This part joins two plastic connectors end to end in the ornamental chin guard of a toy robot, and 200,000 are needed a year. The connectors' blind cross sockets face each other on one line, with their mouths 0.2 mm apart and their floors 15.8 mm apart; each socket is 5.0 mm across with arms 1.98 mm wide at the mouth, narrowing evenly to 4.84 and 1.82 mm at the floor. It must not turn in them, must stay in by friction when the guard is knocked, and a child must be able to push it in and pull it out many times.

The sockets ask for a cross-shaped rod that is tight only near their floors. I make it 4.8 mm across, so its tips stay clear, and give the arms 1.84 mm. The last bit of each socket then squeezes them by 0.02 mm. That is enough friction for an ornament, and the push in stays easy until the end.

At 15.6 mm long it has 0.1 mm of room at each floor, so the connectors can close up fully. The ends are chamfered by 0.5 mm to find the socket.

Acetal is tough and slides well, so repeated building does not scuff the arms quickly.

It is injection moulded. The mould parts lengthwise through two of the arms, so the rod needs no taper along its length and grips the same at both ends. The gate sits on one end face, away from the flanks that grip. It must be cut flush there, because a stub would take up the 0.1 mm of room at the floor and keep the connectors from closing up fully.

The part in CadQuery (millimetres):

```python
"""Axle 2."""

import cadquery as cq

M = 8
AXLE_D, AXLE_ARM, AXLE_PLAY = 4.8, 1.84, 0.2


def axle(start, end):
    """A cross axle along x with chamfered ends."""
    plane = cq.Workplane("YZ", origin=(start, 0, 0))
    length = end - start
    rod = plane.circle(AXLE_D / 2).extrude(length).faces("<X or >X").edges().chamfer(0.5)
    cross = (
        plane.rect(AXLE_D + 1, AXLE_ARM).extrude(length)
        .union(plane.rect(AXLE_ARM, AXLE_D + 1).extrude(length))
    )
    return cross.intersect(rod)


modules = 2

result = axle(AXLE_PLAY, modules * M - AXLE_PLAY)
```
